Each drive wheel of a robot vacuum-mop needs a tyre that grips wet floors, carpet and the edges of 20 mm door sills; that makes 1,000,000 a year. It goes over a hub rim 57 mm across and 20.5 mm wide, which has six lugs 1 mm high, 4 mm wide and 5 mm long, centred 10.25 mm from the hub's outer face. The tyre carries 17 N and passes 0.5 N m before it slips. A fixed shield stands 36.5 mm from the wheel's axis. Fitting is by hand, without glue.

Without glue, stretch and the lugs must hold the tyre. The bore is 55.8 mm, so the rubber stretches by 2% on the 57 mm rim, and six recesses close over the lugs. At 0.5 N m each lug takes 0.5 / 0.029 / 6 = 2.9 N, or 0.6 MPa on its 1 × 5 mm side.

NBR is compression moulded in a tool that parts between the two tread rows, and the soft rubber strips off the formers of the recesses. The tyre is 70 mm across as moulded and about 71 mm when fitted, which leaves 1 mm to the shield.

Each row has 18 blocks, 1.5 mm high, to catch a sill's edge. The rows are shifted by 5.5°, so their blocks do not land together. The 54 pockets in each sidewall, 4 mm deep, take out 2.4 cm³ of rubber in all.

CAD program (CadQuery, mm):

```python
"""Tyre."""

import math
import cadquery as cq

TYRE_D = 70  # as moulded; stretched over the rim it grows by 1
TYRE_W = 20.5
BLOCKS = 18  # in each of the two rows
BLOCK_H = 1.5
BLOCK_ANGLE = 11.6
BLOCK_FLANK = 0.5  # degrees by which a block's foot is longer at each end
BLOCK_EDGE_R = 0.3
SHOULDER = 0.5  # chamfer between tread and sidewall
ROW_SHIFT = 5.5  # degrees between the rows
POCKETS = 54  # in each sidewall
POCKET_R = 31
POCKET_SIZE = (2.6, 2.2)
POCKET_DEPTH = 4
TYRE_GRIP = 0.6  # the tyre is stretched by this on the radius
HUB_D = 57
LUGS = 6  # keys that drive the tyre
LUG_SIZE = (1, 4, 5)  # high, wide, long


def polar(r, angle):
    return r * math.cos(math.radians(angle)), r * math.sin(math.radians(angle))


def tread_row(turn):
    r, foot = TYRE_D / 2, TYRE_D / 2 - BLOCK_H
    pitch, half = 360 / BLOCKS, BLOCK_ANGLE / 2
    row = cq.Workplane("XY").moveTo(*polar(foot, turn - half - BLOCK_FLANK))
    for k in range(BLOCKS):
        a = turn + k * pitch
        row = (
            row.lineTo(*polar(r, a - half))
            .threePointArc(polar(r, a), polar(r, a + half))
            .lineTo(*polar(foot, a + half + BLOCK_FLANK))
            .threePointArc(polar(foot, a + pitch / 2), polar(foot, a + pitch - half - BLOCK_FLANK))
        )
    return (
        row.close()
        .extrude(TYRE_W / 2)
        .edges("|Z")
        .filter(lambda e: math.hypot(e.Center().x, e.Center().y) > r - 0.01)
        .fillet(BLOCK_EDGE_R)
    )


def make_tyre():
    tyre = tread_row(0).union(tread_row(-ROW_SHIFT).translate((0, 0, TYRE_W / 2)))

    shoulders = (
        cq.Workplane("XZ")
        .pushPoints([(TYRE_D / 2, 0), (TYRE_D / 2, TYRE_W)])
        .polygon(4, 2 * SHOULDER)
        .revolve(360, (0, 0, 0), (0, 1, 0))
    )
    bore = cq.Workplane("XY").circle(HUB_D / 2 - TYRE_GRIP).extrude(TYRE_W)

    # these recesses grip the hub's lugs
    recesses = (
        cq.Workplane("XY", origin=(0, 0, (TYRE_W - LUG_SIZE[2]) / 2))
        .polarArray(HUB_D / 2 + (LUG_SIZE[0] - 1) / 2, 0, 360, LUGS)
        .rect(LUG_SIZE[0] + 1, LUG_SIZE[1])
        .extrude(LUG_SIZE[2])
    )

    pockets = (
        cq.Workplane("XY")
        .polarArray(POCKET_R, 0, 360, POCKETS)
        .rect(*POCKET_SIZE)
        .extrude(POCKET_DEPTH)
        .edges("|Z")
        .fillet(0.5)
    )

    return (
        tyre.cut(shoulders)
        .cut(bore)
        .cut(recesses)
        .cut(pockets)
        .cut(pockets.translate((0, 0, TYRE_W - POCKET_DEPTH)))
    )


result = make_tyre()
```
